A small driverless carrier has a sheet-steel shell that is lowered over its base plate and screwed on from outside. This part gives one end-wall screw something to hold in.

Datum: the top edge of the 5 mm S235 base plate.
- The M5 x 8 screw runs level, 8 mm above the datum.
- The shell wall is 1.5 mm thick; its inner face stands 1 mm outside the plate's edge.
- A shim of 0.5 to 1.5 mm fills that gap, up to 16 mm above the datum, and needs a flat backing.
- The shell comes down from above and must not catch.
- The shell's weight rests elsewhere. In a hard stop (2.1 m/s²) shell and cover, 9 kg, pull with 19 N in all.
- Dry indoor use; 600 a year.

The 19 N are nothing for an M5 screw, so thread length and the shell's way down decide the shape. I cut it from 25 x 6 mm flat bar in S235, which welds to the plate, with its outer face flush with the plate's edge.

Through the wall and a 1 mm shim the screw still reaches 5.5 mm, and the 6 mm bar gives it thread all the way. With the thinnest shim its end comes just flush.

The piece is 20 mm high. A 3 mm bevel on the upper outer edge leads the shell on, three times the nominal gap. The face stays flat up to 17 mm above the plate, 1 mm more than the shim needs. Sawing, one bevel and one tapped hole make it.

CAD program (CadQuery, mm):

```python
"""Shell lug. Origin: on the screw's axis, in the outer face, 8 mm above the base plate's top edge; y points up, z outward."""

import cadquery as cq

SHELL_SCREW_Z = 38
BASE_Z = 25
BASE_T = 5
FLOOR = BASE_Z + BASE_T
LUG_W = 25
LUG_T = 6
LUG_H = 20
SILL_LEAD = 3
length = LUG_W
height = LUG_H
screws = (0,)

result = (
    cq.Workplane("XY", origin=(0, FLOOR - SHELL_SCREW_Z, 0))
    .box(length, height, LUG_T, centered=(True, False, False))
    .translate((0, 0, -LUG_T))
    .faces(">Y")
    .edges(">Z")
    .chamfer(SILL_LEAD)
    .cut(
        cq.Workplane("XY")
        .pushPoints([(x, 0) for x in screws])
        .circle(5 / 2)
        .extrude(-LUG_T)
    )
)
```
